Each end of a football table stands on a pair of legs, set 630 mm apart between their inner faces, and needs a member that keeps the pair from swaying sideways. The legs are 25 mm thick and 110 mm wide, and 4.2 x 65 mm screws come through them on their centre line, 70 mm above and below the member's middle. When a player pulls a rod with 200 N and the far feet begin to lift, one end of the member carries up to 63 N m in the plane of the two legs. It is in plain view in a living room, and 20,000 are wanted a year.

Sway is resisted by depth along the legs, so the member is a panel set on edge between them. Faced MDF, 15 mm thick, matches furniture and needs only sawing, banding and drilling. The panel is sawn 630 x 198 mm, and a 1 mm band on each long edge makes it 200 mm deep.

Under 63 N m the panel pivots on one edge and pulls on the far screw, 170 mm away: 63 / 0.17 = 370 N. The screw has 40 mm of its length in the board, in a 3 mm pilot hole drilled 41 mm deep in a jig. The 15 mm thickness leaves 5.4 mm of board on each side of the screw. Two screws in the edge of MDF are the joint's weak spot, and their pull-out is to be tested.

The model, in CadQuery:

```python
"""Cross panel."""

import cadquery as cq

FIELD_W = 680
BAND_T = 1
SCREW_PILOT = 3
LEG_T = 25
CROSS_L = FIELD_W - 2 * LEG_T
CROSS_W = 200
CROSS_T = 15
CROSS_SCREWS, CROSS_SCREW_L = (-70, 70), 65
CROSS_PILOT_DEPTH = CROSS_SCREW_L - LEG_T + 1

panel = cq.Workplane("XY").box(CROSS_L, CROSS_W - 2 * BAND_T, CROSS_T)
for end in (">X", "<X"):
    panel = (
        panel.faces(end)
        .workplane(origin=(0, 0, 0))
        .pushPoints([(y, 0) for y in CROSS_SCREWS])
        .hole(SCREW_PILOT, CROSS_PILOT_DEPTH)
    )

result = panel
```
